A wafer cassette is pushed by hand, with up to 50 N, against the floor of a rotor, and must come to rest square and 4 mm clear of the 316L floor plate so that water can escape. From the rotor's axis, two pins 62 each side already stand 4 proud; this piece gives a further rest near 77 sideways and 69 up, inside an angle rail whose inner faces lie at 91 and 80, and above a rod that ends at 38. The rotor turns at up to 2,800 rpm in deionized water; each rotor takes a mirrored pair, which makes 600 a year.

At 103 mm from the axis the piece's own weight matters more than the hand's push, so it is kept small: 20 × 16 × 4 mm, about 10 g. At 2,800 rpm it pulls on its weld with 0.010 × 0.103 × 293² = 88 N.

The 4 mm thickness sets it level with the pins, so sheet of that thickness needs no machining. It is 316L like the floor it is welded to, laser-cut, tumbled, and electropolished after welding.

Centred on its place, it stays 4 and 3 mm clear of the rail's inner faces, which leaves a gap for rinsing. The corners have a 1 mm radius.

The part in FreeCAD (millimetres):

```python
"""Cassette stop."""

import FreeCAD as App
import Part
from FreeCAD import Vector

STOP_PAD = (20, 16, 4)


def plate(size, r, t):
    """A flat piece from z = 0 to t, centred on the origin, with its upright edges rounded."""
    piece = Part.makeBox(size[0], size[1], t, Vector(-size[0] / 2, -size[1] / 2, 0))
    upright = [e for e in piece.Edges if e.BoundBox.ZLength > t / 2]
    return piece.makeFillet(r, upright)


result = plate(STOP_PAD[:2], 1, STOP_PAD[2])
Part.show(result)
```
